A robot's camera head holds two worm drives. This is its body: it closes the sides and carries the cross shaft on which two camera pods tilt.

Datum: the middle of the body, at mid height.
- Top and bottom plates are 110 × 200 mm, with M4 screws 6.5 mm from the edges. With their gaskets they leave 162 mm between them.
- Two bearing sleeves, 45 mm across, enter from left and right, 25 mm above datum. Their flanges seat 110 mm apart, each with four M3 screws on a 55 mm circle at 45°.
- Right wall: the tilt drive's M4 screws at ±14 mm, 65 mm up; its encoder's M3 screws at ±7 mm, 14 mm down.
- The pan motor's flank is 51 mm left of the middle. Both motors end 81 mm fore or aft.
- The bearings must line up. Rain, -20 to 50 °C; 400 a year.

The body has the same section all the way up, which suits an extrusion with its screw ports included. A year's need is 400 × 0.162 = 65 m of profile. Folded sheet would need a sealed seam and separate nuts. 6063-T6 extrudes cleanly in thin walls.

The wall is 3 mm, and 3.5 mm at the two sides. With the sides' inner faces at 52 mm and the motor at 51 mm, about 1 mm is left free. The ports sit in the four corners and end 89 mm from the middle, past the motors' 81 mm. Each is tapped M4, 14 mm deep, from both ends.

Both 45 mm seats are bored in one pass through the two walls. That centres both sleeves on one axis, but their direction comes from the faces under their 64 mm flanges, as a bore only 3 mm deep can't guide them. Left as extruded, those faces would not do: a lean of 0.3 mm across a flange, which a profile may well have, tips its bearing by atan(0.3 / 64) = 0.27°, and a ball bearing takes about 0.15°. So a seat 66 mm across is milled round each bore, in the same clamping and square to it within 0.03 mm across the flange, which leaves atan(0.03 / 64) = 0.03°. To keep the flanges 110 mm apart, both side walls are extruded 0.5 mm thicker on the outside, and the seats are milled back to 55 mm from the middle. Half the lean takes 0.15 mm of that, and 0.35 mm a side is left for the profile's width. The sides thus stand 0.5 mm proud of the top and bottom plates. The bores' mouths are chamfered to lead the sleeves in. The M3 threads for the flanges go straight into the wall, and the drive and encoder get clearance holes in the right side only.

The model, in build123d:

```python
"""Head housing. Its middle lies on z = 0. The front faces -y, so the right wall is the one at -x."""

import math
from build123d import *

HEAD_W, HEAD_L, HEAD_Z, HEAD_TOP, HEAD_WALL, HEAD_PLATE, HEAD_R, GASKET = 110, 200, 785, 965, 3, 8, 6, 1
HEAD_TUBE = HEAD_TOP - HEAD_Z - 2 * (HEAD_PLATE + GASKET)
PORT_IN, PORT_BOSS = 6.5, 5
TILT_Z = 900
SLEEVE_D = 45
SLEEVE_PCD = 55
SEAT_D, SEAT_STOCK = 66, 0.5  # the sleeves' flanges seat on milled faces; the sides are extruded so much thicker for them
WORM_SCREWS = [(40, -14), (40, 14)]
READER_SCREWS = [(-39, -7), (-39, 7)]
PITCH = {3: 0.5, 4: 0.7, 5: 0.8, 6: 1, 8: 1.25}
CLEAR = {3: 3.4, 4: 4.5, 5: 5.5, 6: 6.6, 8: 9}
BASE = (Align.CENTER, Align.CENTER, Align.MIN)
X = Vector(1, 0, 0)
Z = Vector(0, 0, 1)
SIDES = (1, -1)


def circle_of(d, count, z=0, start=0):
    return [(d / 2 * math.cos(a), d / 2 * math.sin(a), z) for a in (math.radians(start + 360 * k / count) for k in range(count))]


def corners_of(size, inset, z=0):
    return [(a * (size[0] / 2 - inset), b * (size[1] / 2 - inset), z) for a in SIDES for b in SIDES]


def drill(points, way, d, depth):
    with Locations(*[Plane(point, z_dir=way) for point in points]):
        Cylinder(d / 2, depth, align=BASE, mode=Mode.SUBTRACT)


def countersink(points, way, d, mouth):
    with Locations(*[Plane(point, z_dir=way) for point in points]):
        Cone(mouth / 2, d / 2, (mouth - d) / 2, align=BASE, mode=Mode.SUBTRACT)


def tube_section(size, side=0, stock=0):
    """An extruded box with a screw port in each corner; side thickens the wall at -x, and stock both side walls on the outside."""
    with BuildSketch() as section:
        RectangleRounded(size[0] + 2 * stock, size[1], HEAD_R)
        with Locations((side / 2, 0)):
            Rectangle(size[0] - 2 * HEAD_WALL - side, size[1] - 2 * HEAD_WALL, mode=Mode.SUBTRACT)
        with Locations(*corners_of(size, PORT_IN)):
            RectangleRounded(2 * PORT_BOSS - 1, 2 * PORT_BOSS - 1, 2.5)
            Circle((4 - PITCH[4]) / 2, mode=Mode.SUBTRACT)
    return section.sketch


def drive_holes(place):
    """The screws of a worm bracket and of an encoder's reader, through the wall that carries them."""
    return [([(place * Pos(x, y)).position for x, y in points], CLEAR[d]) for points, d in ((WORM_SCREWS, 4), (READER_SCREWS, 3))]


section, axis = tube_section((HEAD_W, HEAD_L), stock=SEAT_STOCK), TILT_Z - (HEAD_Z + HEAD_TOP) / 2
with BuildPart() as housing:
    extrude(section, HEAD_TUBE / 2, both=True)
    drill([(-HEAD_W, 0, axis)], X, SLEEVE_D, 2 * HEAD_W)
    for side in SIDES:
        drill([(side * (HEAD_W / 2 + SEAT_STOCK), 0, axis)], -X * side, SEAT_D, SEAT_STOCK)  # square to the bore within 0.03, in the same clamping
        countersink([(side * HEAD_W / 2, 0, axis)], -X * side, SLEEVE_D, SLEEVE_D + 0.8)
    drill([(-HEAD_W, a, axis + b) for a, b, _ in circle_of(SLEEVE_PCD, 4, start=45)], X, 3, 2 * HEAD_W)
    for points, d in drive_holes(Plane((-HEAD_W / 2 - SEAT_STOCK, 0, axis), Z, X).location):
        drill(points, X, d, HEAD_WALL + SEAT_STOCK)
    for end in SIDES:
        drill(corners_of((HEAD_W, HEAD_L), PORT_IN, end * HEAD_TUBE / 2), -Z * end, 4, 14)

result = housing.part
```
